The last pinion of a servo gearbox drives the output gear and sees the highest tooth force in the train, about 190 N when the steering is jammed. It spins on a fixed 1.98 mm pin between thrust faces 7.4 mm apart; measured from the lower face, the output gear (41 teeth, module 0.4, 20°, shift −0.3, axis 10.8 mm away) spans 0.2 to 4.2 mm, and the wheel that drives the pinion is 2.2 mm thick, starts at 4.8 mm and can be broached to suit. Speed is up to 265 rpm in grease, and 30,000 are needed a year.

Centres of 10.8 mm at module 0.4 make 54 teeth in all, so the pinion has 13. A shift of +0.3 thickens their roots and matches the gear.

With a form factor of 0.3, bending at stall is 190 × cos 20° / (4 × 0.4 × 0.3) = 370 MPa, with shocks on top. The material is 16MnCr5, case-hardened after hobbing: hard flanks over a tough core.

The pinion is 7.2 mm long, which leaves 0.1 mm at each thrust face. The full teeth run for 4.7 mm and cover the output gear's whole face. Above them the same teeth are turned down from 6.24 to 5.4 mm for 2.5 mm. This stub presses into the wheel, keys it, and stands 0.3 mm beyond it to take the thrust.

A 2.00 mm bore gives 0.02 mm of clearance on the pin and leaves 1.2 mm of wall under the roots.

The part in FreeCAD (millimetres):

```python
"""Third pinion, drawn upside down: the stub's free end, which is the upper end in the gearbox, lies at z = 0."""

import FreeCAD as App
import Part
from FreeCAD import Vector
from math import acos, cos, pi, radians, sin, tan

lead_in = 0.3
module, teeth, shift, backlash = 0.4, 13, 0.3, 0.015
pressure_angle = 20
tip_d = module * (teeth + 2 + 2 * shift)
root_d = tip_d - 4.5 * module

stub_d, stub_length = 5.4, 2.5
length = 7.2
gear_bore = 2


def polar(r, angle):
    return Vector(r * cos(angle), r * sin(angle), 0)


def half_tooth(r):
    """Half the angle that an involute tooth takes up at radius r."""
    alpha, pitch_r = radians(pressure_angle), module * teeth / 2
    thickness = module * (pi / 2 + 2 * shift * tan(alpha)) - backlash
    here = acos(min(1, pitch_r * cos(alpha) / r))
    return thickness / (2 * pitch_r) + tan(alpha) - alpha - tan(here) + here


def toothed():
    """The outline of a gear, with a tooth on +x."""
    tip_r, root_r = tip_d / 2, root_d / 2
    foot_r = module * teeth / 2 * cos(radians(pressure_angle))
    radii, pitch = (foot_r, (foot_r + tip_r) / 2, tip_r), 2 * pi / teeth
    foot = half_tooth(foot_r)
    edges = []
    for k in range(teeth):
        rise = [polar(r, k * pitch - half_tooth(r)) for r in radii]
        fall = [polar(r, k * pitch + half_tooth(r)) for r in reversed(radii)]
        crest = (rise[2], polar(tip_r, k * pitch), fall[0])
        floor = [polar(root_r, k * pitch + a) for a in (foot, pitch / 2, pitch - foot)]
        edges += [
            Part.LineSegment(polar(root_r, k * pitch - foot), rise[0]).toShape(),
            Part.Arc(*rise).toShape(),
            Part.Arc(*crest).toShape(),
            Part.Arc(*fall).toShape(),
            Part.LineSegment(fall[2], floor[0]).toShape(),
            Part.Arc(*floor).toShape(),
        ]
    return Part.Face(Part.Wire(edges))


def turned(*points):
    """A turned piece from its (radius, height) points."""
    corners = [Vector(x, 0, z) for x, z in points]
    section = Part.Face(Part.makePolygon(corners + corners[:1]))
    return section.revolve(Vector(0, 0, 0), Vector(0, 0, 1), 360)


r = stub_d / 2
blank = turned((gear_bore / 2, 0), (r - lead_in, 0), (r, lead_in), (r, stub_length), (tip_d, stub_length),
               (tip_d, length), (gear_bore / 2, length))
# the seam goes into a gap between two teeth
blank.rotate(Vector(0, 0, 0), Vector(0, 0, 1), 180 / teeth)

result = toothed().extrude(Vector(0, 0, length)).common(blank)
Part.show(result)
```
